A conveyor's drum motor has a fixed shaft, 20 mm across with two horizontal flats 14 mm apart. Each end needs a holder inside the hollow side frame, and the same piece must fit left and right.

From the shaft's axis, the frame's hollow reaches 51 mm up and 64 mm down, and it is 35 mm wide. The shaft enters through an 18 mm high slot in the inner wall, which runs out to the frame's open end, and its flats reach 25.5 mm past that wall's inside face. The wall has four 6.6 mm holes, 15 mm either way along the frame and 25 mm above and below the axis. A 9 mm tool hole lies in the frame's floor, under the axis and 12.5 mm from the wall. The belt pulls each end with 1.6 kN away from the frame's open end, through which the motor must slide out. Motor torque peaks at 25 Nm. We use 80 a year.

Since the belt always pulls one way, the holder can be a fork that opens toward the frame's end: the belt seats the shaft, and the motor slides out without the holder being removed.

It is a 50 x 70 x 25 mm block of 6061-T6, sawn from flat bar and milled. The mouth is 14.1 mm wide, and its floor has the shaft's 10 mm radius between two cutter reliefs. The reliefs leave a strip about 4 mm wide to take the pull: 1,600/(4·25) = 16 MPa, which is low. Behind the floor 15 mm of metal remains, and each jaw is 28 mm deep.

The 0.1 mm of play would let the flats rock each time the torque changes. An M8 set screw, turned through the hole in the frame's floor, clamps them against the upper jaw. Four M6 threads run right through the block, so it can be screwed on from either face and serves both frames. The mouth's edges are chamfered 1 mm to lead the shaft in.

The model, in build123d:

```python
"""Motor bracket. A fork inside the frame. The belt draws the motor's shaft onto its floor, and a set screw clamps the flats against the upper jaw. The mouth opens toward +x; y points up, and z runs along the shaft's axis."""

import math
from build123d import *

def polar(length, angle, start=(0, 0)):
    """The place that lies so far from start, in that direction."""
    return start[0] + length * math.cos(math.radians(angle)), start[1] + length * math.sin(math.radians(angle))


LEAD = 0.5  # lead-in chamfer of bores and shaft ends
AXLE_D = 20
AXLE_FLATS = 14
MOUNT, MOUNT_SCREWS, MOUNT_PLAY, MOUNT_RELIEF = (50, 70, 25), (30, 50), 0.1, 3.2  # each motor bracket bears 25 of the flats' 28
NY = (0, -1, 0)
SIDES = (-1, 1)


def facing(point, way, x=None):
    """A place on a face, with z pointing out of it."""
    return Location(Plane(origin=point, x_dir=x, z_dir=way))


def pair(point, span, angle=0):
    return [polar(s * span / 2, angle, point) for s in SIDES]


long, high, thick = MOUNT
jaw, corner = (AXLE_FLATS + MOUNT_PLAY) / 2, math.sqrt(AXLE_D ** 2 - AXLE_FLATS ** 2) / 2
with BuildPart() as bracket:
    Box(long, high, thick)
    with BuildSketch():  # the mouth's floor has the shaft's radius, between two reliefs for the cutter
        Circle(AXLE_D / 2)
        Rectangle(long, 2 * jaw, mode=Mode.INTERSECT)
        with Locations((-corner, 0)):
            Rectangle(long, 2 * jaw, align=(Align.MIN, Align.CENTER))
        with Locations(*pair((-corner, 0), 2 * (jaw - MOUNT_RELIEF), 90)):
            Circle(MOUNT_RELIEF)
    extrude(amount=thick, both=True, mode=Mode.SUBTRACT)
    chamfer(bracket.edges().filter_by(Axis.Z).group_by(Axis.X)[-1].sort_by(Axis.Y)[1:3], 2 * LEAD)
    with GridLocations(*MOUNT_SCREWS, 2, 2):
        Hole(6 / 2)  # M6, right through: the one piece fits both frames
    with Locations(facing((0, -high / 2, 0), NY)):
        Hole(8 / 2, high / 2)  # M8

result = bracket.part
```
